- Job: carries two castors across the underside of a wheeled machine's welded chassis. One beam stands at the front and one at the rear, 120 a year in all.
- Datum: the middle of the beam's underside, on the wheel line.
- Side rails: 50 mm steel tubes with inner faces at x = ±248, undersides level with the datum.
- Castors: top plates 108 × 92 mm at x = ±186, each with four M8 screws at ±44 across and ±36 fore and aft.
- Front beam only: an M16 jack screw rises through it at x = 0, 32 mm ahead of the wheel line. Its thread is in a steel pad, 90 mm across, 40 mm fore and aft and 30 mm high, welded under the beam.
- Rear beam only: a floor sheet lies 15 mm above the datum.
- Loads: 1,450 N up at each castor when the machine rocks on two wheels; 1,500 N up at the jack.
- Indoors, powder dust.

The beam has to bridge 496 mm between steel rails and stay under a floor sheet 15 mm up. A flat S235 plate, 100 × 8 mm, welds straight to the rails and leaves 7 mm below the sheet. It is laser cut, then drilled and tapped in a jig.

The jack is the worst load. Taken as simply supported, 1,500 × 496 / 4 = 186 N m acts where the 18 mm jack hole leaves 82 mm of width. That gives 186,000 / 875 = 213 MPa, below the steel's 235, and the welded ends ease it. A castor load acts only 62 mm from the rail and bends the plate less.

The 100 mm depth covers the 92 mm castor plates. The M8 holes are tapped through, so the castors screw on from below with one diameter of thread and no nuts in the closed chassis. Both beams get the jack hole; at the rear it stays empty, which saves a second part.

CAD program (OpenSCAD, mm):

```openscad
// Castor beam.

$fn = 96;
eps = 0.01;

SIDES = [-1, 1];

SKIN = 1.5;
COVER_PLAY = 0.5;  // each side, between the chassis and the sheet-metal cover round it
BASE_W = 600;
RAIL = 50;
SHROUD_INNER = BASE_W - 2 * SKIN;
FRAME_W = SHROUD_INNER - 2 * COVER_PLAY;
SPAN = FRAME_W - 2 * RAIL;
WHEEL_X = 186;
WHEEL_Y = -68;
CASTOR_HOLES = [for (x = SIDES * 44, y = SIDES * 36) [x, y]];
BEAM_W = 100;
BEAM_T = 8;
JACK = [0, -100];
JACK_WAY = 18;  // the jack screws up through the beam until its head stands 55 off the floor
BEAM_TAP = 8;

// Holes through a wall of thickness t, standing on z = 0.
module pierce(d, points, t) {
    for (p = points)
        translate([p[0], p[1], -eps])
            cylinder(d = d, h = t + 2 * eps);
}

difference() {
    translate([-SPAN / 2, -BEAM_W / 2, 0])
        cube([SPAN, BEAM_W, BEAM_T]);

    pierce(JACK_WAY, [JACK - [0, WHEEL_Y]], BEAM_T);

    for (cx = SIDES * WHEEL_X)
        translate([cx, 0, 0])
            pierce(BEAM_TAP, CASTOR_HOLES, BEAM_T);
}
```
